On a moving carriage, a small slip ring sits above a rotating shaft, and a probe counts the shaft's turns. One part holds both still. Datum: shaft axis, carriage top at z 0, x away from the column; mm.
- Carriage: an M4 thread at x −34.
- Slip ring: flange seat at z 117, with two M2.5 screws at x ±9. The 9.525 mm shaft must draw out upward through the seat.
- Probe: M5 × 0.5 thread, pointing at the axis at z 36.5, its body from x −12.7 to −37.7, locked by a nut.
- A pulley 33.6 across turns on the axis between z 24 and 33, with a 22 mm hub above it up to z 40. Belt runs leave it toward the column, 30 apart inside.
- At the top a cover leaves 19 in front and to the sides.
- Loads: slip ring drag and lead pull only.
- 1,400 a year.

Loads are tiny; the part only has to thread its way between pulley, belt and cover. A strip bent into a Z does that: foot toward the column, upright at x −23 to −20.5, and a nose over the shaft. The upright clears the pulley by 3.7, and at 16 wide it stands 7 inside each belt run.

The sheet is 5052-H32, 2.5 thick, laser cut and bent twice with an inside radius equal to the thickness, which this alloy takes without cracking. That thickness also gives five turns of the probe's fine thread and of the M2.5 screws, so no nuts are needed under the slip ring.

A 10.5 mm hole in the nose lets the shaft out with 0.5 all round. The foot has one 4.5 mm hole.

The part in CadQuery (millimetres):

```python
"""Ring bracket. x = 0 is the upright's face toward the column, so the shaft axis lies at x = 23; z = 0 is the carriage top."""

import cadquery as cq

VESSEL_R = 270  # tower axis to vessel axis
SCREW_R = 164  # tower axis to lead screw
REACH = VESSEL_R - SCREW_R
HEAD_Z = 710  # underside of a raised head
CLEAR = {2.5: 2.9, 3: 3.4, 4: 4.5, 5: 5.5, 6: 6.6}
SENSOR_D = 5
PULLEY_L = 16
CARRIAGE_Z, CARRIAGE_T = 718, 25
CARRIAGE_TOP = CARRIAGE_Z + CARRIAGE_T
QUILL_L = 55
BELT_Z = HEAD_Z + QUILL_L + 6.5
BRACKET_SCREW = 72
BRACKET_X, BRACKET_W, BRACKET_T, BRACKET_BORE, RING_Z, RING_HOLES = 83, 16, 2.5, 10.5, 860, (-9, 9)

SPEED_Z = BELT_Z + PULLEY_L / 2  # the speed probe looks at the steel set screw that stands out of the hub of the spindle's pulley

height, foot, nose = RING_Z - CARRIAGE_TOP, BRACKET_SCREW - BRACKET_X - 6, REACH - BRACKET_X + 13
t = BRACKET_T  # and the inside radius of its bends

bracket = (
    cq.Workplane("XZ")
    .moveTo(foot, 0)
    .lineTo(-t, 0)
    .tangentArcPoint((2 * t, 2 * t))
    .lineTo(t, height - 2 * t)
    .tangentArcPoint((t, t))
    .lineTo(nose, height - t)
    .lineTo(nose, height)
    .lineTo(2 * t, height)
    .tangentArcPoint((-2 * t, -2 * t))
    .lineTo(0, 2 * t)
    .tangentArcPoint((-t, -t))
    .lineTo(foot, t)
    .close()
    .extrude(BRACKET_W / 2, both=True)
)
bracket = (
    bracket.copyWorkplane(cq.Workplane("XY", origin=(0, 0, height)))
    .pushPoints([(BRACKET_SCREW - BRACKET_X, 0)])
    .hole(CLEAR[4])
    .pushPoints([(REACH - BRACKET_X, 0)])
    .hole(BRACKET_BORE)  # lets the shaft out upward
    .pushPoints([(REACH - BRACKET_X + x, 0) for x in RING_HOLES])
    .hole(2.5)
)
bracket = (
    bracket.copyWorkplane(cq.Workplane("YZ", origin=(t, 0, 0)))
    .pushPoints([(0, SPEED_Z - CARRIAGE_TOP)])
    .hole(SENSOR_D)
)

result = bracket
```
